A gearmotor sits between two level boards in a toy, and a plate on each side must hold it there. It has to come out again when the motor wears out, so no glue. One design should serve both sides: 600 a year.

Datum is the axle, x forward, heights from the axle's level. The gearbox is 18.8 mm wide with flat sides. It has two 3 mm cross holes at x = 20, 8.75 mm above and below the axle's level. On one side only, a 4 mm pip stands out 1.8 mm at x = 11.5, level with the axle. The boards are 3 mm thick and 22.7 mm apart. Each has an open notch per side, 13.2 mm long, centred at x = 20 and 3.1 mm deep. The wheels' inner faces are 16 mm from the centre line.

In a crash the motor and wheels push forward with about 5 N per plate. The drive's stall torque is 0.04 N·m.

Notches 3.1 mm deep suit a 3 mm plate, so I cut it by laser from MDF.

The body is 17 mm long and 22.5 mm high, and drops between the boards with 0.2 mm to spare. Tabs 13 mm long enter both notches from the side and carry the crash load and the drive's reaction into the boards.

Two M3 x 25 screws clamp the gearbox, one from each side. Each plate therefore has one 3.4 mm clearance hole and one hexagon, 5.7 mm across flats, that traps the other screw's nut. Turned over, the same plate fits the far side, and no spanner is needed in the narrow gap. A low button head ends 14 mm from the centre line, 2 mm short of the wheel.

A half-round bite of 2.5 mm radius in the rear edge clears the pip. It lies at mid-height, so it fits either way up.

The part in build123d (millimetres):

```python
"""Motor plate. Used either way up: a screw's head bears on it, and it traps the nut of the other screw.

Drawn as it sits on the right: X points forward, Y up and Z outward.
The origin is on the gearbox's side, 20 mm ahead of the axle and level with it.
"""

from build123d import *

sheet = 3
lead_in = 0.5  # on tab tips
case_h = 22.5
bolt_x, bolt_pitch = 20, 17.5  # the TT gearmotor's two 3 mm cross holes
pip_d = 4
pin_x = 11.5
plate_len, plate_tab = 17, 13
bolt_hole, nut_trap = 3.4, 5.7  # for M3 screws and ISO 4032 nuts


def tab_bar(width, reach):
    """A pair of tabs, out to reach on either side of X, with lead-ins."""
    with BuildSketch() as bar:
        Rectangle(width, 2 * reach)
        chamfer(bar.vertices(), lead_in)
    return bar.sketch


with BuildPart() as plate:
    with BuildSketch():
        Rectangle(plate_len, case_h)
        add(tab_bar(plate_tab, case_h / 2 + sheet))
        with Locations((0, bolt_pitch / 2)):
            Circle(bolt_hole / 2, mode=Mode.SUBTRACT)
        with Locations((0, -bolt_pitch / 2)):
            RegularPolygon(nut_trap / 2, 6, major_radius=False, mode=Mode.SUBTRACT)
        with Locations((pin_x - bolt_x, 0)):
            Circle(pip_d / 2 + 0.5, mode=Mode.SUBTRACT)
    extrude(amount=sheet)

result = plate.part
```
